A small holder is wanted for the motor's plug-in socket, on top of a slide's column. The socket's axis runs level, 16 mm above the plate, and its mouth faces the rear.

The socket has an M12 x 1 thread, 8 mm long, with one flat 5.4 mm from its centre; the flat must stop it from turning. Its flange seats on the holder's rear face, and a round nut, 17 mm across and 5 mm thick, tightens from the front. Solder cups reach 12 mm forward of that rear face, with the leads beyond.

The plate offers two M3 threads, 8 mm apart and 8 mm deep, 16 mm in front of the rear face and centred on the socket.

Students pull the plug out by hand; allow 50 N. It is a dry room with some chips. Yearly need: 300.

The thread settles the thickness: 8 mm less a 5 mm nut leaves 3 mm, so the sheet is 2.5 mm. One bend makes an upright and a foot. That suits laser-cut DC01, zinc plated and passivated yellow against rust.

A pull of 50 N at 16 mm gives 800 N mm. On a section 17 mm wide and 2.5 thick that is about 45 N/mm², low for this steel.

The upright ends in a round eye as wide as the nut. Its 12.2 mm hole has a flat, with 0.1 mm of play, which keeps the socket from turning. The nut's lower edge is 7.5 mm above the plate and clears the bend, whose inner radius of 2.5 mm ends at 5 mm. The foot is 21 mm long and has two 3.4 mm holes, in front of the solder cups.

CAD program (OpenSCAD, mm):

```openscad
// Socket bracket. The upright stands on y = 0 to one thickness; the foot points to +y.

$fn = 96;
eps = 0.01;

CLEAR_M3 = 3.4;  // ISO 273 clearance hole
SOCKET_H = 16;
SOCKET_D = 12;
SOCKET_FLAT = 5.4;
SOCKET_PLAY = 0.1;
SHEET_T = 2.5;
SHEET_R = 2.5;
TAB_W = 17;
TAB_L = 21;
TAB_CORNER = 2;
TAB_HOLES = row(8, 2, 16);

// Evenly spaced places along x, centred on x = 0.
function row(pitch, count, y = 0) =
    [for (k = [0 : count - 1]) [(k - (count - 1) / 2) * pitch, y]];

function arc(c, r, from, to, steps = 24) =
    [for (i = [0 : steps])
        let (a = from + (to - from) * i / steps)
        c + r * [cos(a), sin(a)]];

// Bent sheet, seen from the side: y to the right, z up
module section() {
    bend = SHEET_R + SHEET_T;
    polygon(concat(
        arc([bend, bend], bend, 180, 270),
        [[TAB_L, 0], [TAB_L, SHEET_T]],
        arc([bend, bend], SHEET_R, 270, 180),
        [[SHEET_T, SOCKET_H], [0, SOCKET_H]]
    ));
}

// Outline from above, with the foot's corners rounded
module plan() {
    hull() {
        translate([-TAB_W / 2, -1])
            square([TAB_W, 1]);
        for (s = [-1, 1])
            translate([s * (TAB_W / 2 - TAB_CORNER), TAB_L - TAB_CORNER])
                circle(TAB_CORNER);
    }
}

// Socket hole with a flat on its lower side
module socket() {
    r = SOCKET_D / 2 + SOCKET_PLAY;
    intersection() {
        circle(r);
        translate([-r - 1, -SOCKET_FLAT - SOCKET_PLAY])
            square([2 * r + 2, 2 * r + 2]);
    }
}

// Upright plate from y = 0 to SHEET_T, drawn about the socket's axis
module eye(extra = 0) {
    translate([0, SHEET_T + extra, SOCKET_H])
        rotate([90, 0, 0])
            linear_extrude(SHEET_T + 2 * extra)
                children();
}

module bracket() {
    difference() {
        union() {
            intersection() {
                rotate([90, 0, 90])
                    linear_extrude(TAB_W + 2, center = true)
                        section();
                translate([0, 0, -1])
                    linear_extrude(SOCKET_H + 2)
                        plan();
            }
            eye() circle(TAB_W / 2);
        }
        eye(eps) socket();
        for (p = TAB_HOLES)
            translate([p[0], p[1], -eps])
                cylinder(d = CLEAR_M3, h = SHEET_T + 2 * eps);
    }
}

bracket();
```
